Between a transformer's inner and outer winding we need insulation that passes a 4 kV test. It goes on after the inner winding and before the outer one, on the same winding machine.

Measured from the coil's centre, the inner winding's surface lies 36.8 mm out at both sides and 57.4 mm at the rear. In front it is 57.4 mm on the right and bulges to 60.2 mm on the left, over some leads. All leads leave upward, at the ends of their windings. The outer winding needs 6.8 mm of depth and may reach 44.4 mm at the sides.

The bobbin's flanges are 68.8 mm apart at the sides and about 1 mm more at front and rear. Current must not creep round the ends by a short way: the inner winding stops 5 mm before each end of the 68.8 mm. Margin tape fills those 5 mm, flush with the winding's surface and snipped only where a lead passes.

Everything is later soaked in resin and runs hot. 10,000 a year.

At the sides, 44.4 - 36.8 leaves 7.6 mm, and the outer winding takes 6.8 mm of it. So the barrier can be at most 0.8 mm thick. I choose 0.5 mm, which leaves 0.3 mm for uneven winding.

It is insulating film tape, wound on in several turns. A pinhole in one turn is then covered by the next, which a single thick sheet can't offer. Tape also follows the bulge in front without a formed part.

The width is 68.8 mm, the full distance between the flanges at the sides. Any leakage path must climb the 5 mm from the inner winding to the barrier's edge before it can turn outward. A narrower tape would shorten that path at both ends. The barrier has no cuts, because no lead has to pass through it. Resin bonds it to the winding below.

CAD program (CadQuery, mm):

```python
"""Barrier."""

import cadquery as cq

BOBBIN_H = 74.4
TUBE_X = 27.4
TUBE_Y = 48
TUBE_R = 2.3
FLANGE_T = 2.8
PITCH = 7.5
PRIMARY_BUILD, TAP_BUILD, TAP_R = 9.4, 12.2, 17
BARRIER_T = 0.5
COIL_H = BOBBIN_H - 2 * FLANGE_T
IN_X = -2 * PITCH
OUT_X = 3 * PITCH


def primary(height):
    """The primary. In front it bulges over the tap leads; beside them the secondary's inner lead lies on the tape."""
    x, y, radius = (size + PRIMARY_BUILD for size in (TUBE_X, TUBE_Y, TUBE_R))
    bulge = [(-x, -TUBE_Y - TAP_BUILD), (IN_X + PITCH, -TUBE_Y - TAP_BUILD), (OUT_X - PITCH, -y)]
    return (
        cq.Workplane("XY")
        .workplane(offset=-height / 2)
        .polyline(bulge + [(x, -y), (x, y), (-x, y)])
        .close()
        .extrude(height)
        .edges("|Z and (not (>X or >Y))")
        .fillet(TAP_R)
        .edges("|Z and (>X or >Y)")
        .fillet(radius)
    )


inside = primary(COIL_H)
ring = inside.faces("|Z").shell(BARRIER_T)

result = ring
```
